- Cools four radio and control modules in a sealed box inside a boat's hull; together they give off 9 W.
- Sits on the box's flat aluminium lid. Datum: lid centre, x forward.
- The modules hang under the lid. Their M3 screws come down through sink and lid: at x -18 and 22, y ±20; and at x -68 and -28, y ±17. Heads are 5.7 mm across.
- Keep clear of lid screw heads, 5.7 mm across, at (-71, ±40), and of connector nuts from x 33 forward.
- Still air in a closed hull, 40 °C or more.
- Yearly need: 100.

In still air, surface matters most. A stock 6063 comb profile gives it without a tool: it is sawn to length, drilled and anodised.

The piece is 101.6 mm long and 72 mm wide. It spans all eight module screws, ends at x 27.8 before the connectors, and passes between the lid screws with about 1 mm on each side. Eleven fins, 25 mm high and 1.6 mm thick, stand on a 3 mm base. Fins and channel floors give 11 × 2 × 25 × 72 + 10 × 8.4 × 72 = 45,600 mm².

The fins are 10 mm apart, so every screw falls in the middle of an 8.4 mm channel, where its 5.7 mm head and a key fit. Eight 3.4 mm holes take the screws. The same screws press sink, lid and modules together, so heat crosses both joints under clamping force. The temperature rise is to be tested.

The part in build123d (millimetres):

```python
"""Heat sink. The origin is the middle of its underside, 23 mm aft of the lid's centre."""

from build123d import *

M3_CLEAR = 3.4
MODULES = {"Autopilot": (2, -20, 50, 37, 16), "Sounder module": (2, 20, 50, 37, 13), "Data radio": (-48, -17, 48, 30, 13), "Control receiver": (-48, 17, 48, 26, 14)}
SINK_X = -23
SINK_W = 72
SINK_BASE = 3
FINS = 11
FIN_PITCH = 10
FIN_T = 1.6
FIN_H = 25
MODULE_HOLES = [(way * 2 * FIN_PITCH, 0) for way in (-1, 1)]
MODULE_SCREWS = [(x + u, y) for x, y, *_ in MODULES.values() for u, _ in MODULE_HOLES]


def outline(points, plane=Plane.XZ):
    """A closed sketch through points (u, v); a third number rounds that corner."""
    with BuildSketch(plane) as sketch:
        corners = [p[:2] for p in points]
        Polygon(*corners, align=None)
        for u, v, radius in (p for p in points if len(p) > 2):
            fillet(sketch.vertices().sort_by_distance((u, v, 0))[0], radius)
    return sketch.sketch


def sink_section():
    """A stock comb profile; its channels run across the boat."""
    half = ((FINS - 1) * FIN_PITCH + FIN_T) / 2
    corners = [(-half + k * FIN_PITCH + u, z) for k in range(FINS) for u, z in ((0, SINK_BASE), (0, SINK_BASE + FIN_H), (FIN_T, SINK_BASE + FIN_H), (FIN_T, SINK_BASE))]
    return [(-half, 0), *corners[1:-1], (half, 0)]


with BuildPart() as sink:
    extrude(outline(sink_section()), SINK_W / 2, both=True)
    with Locations(*[(x - SINK_X, y) for x, y in MODULE_SCREWS]):
        Hole(M3_CLEAR / 2)

result = sink.part
```
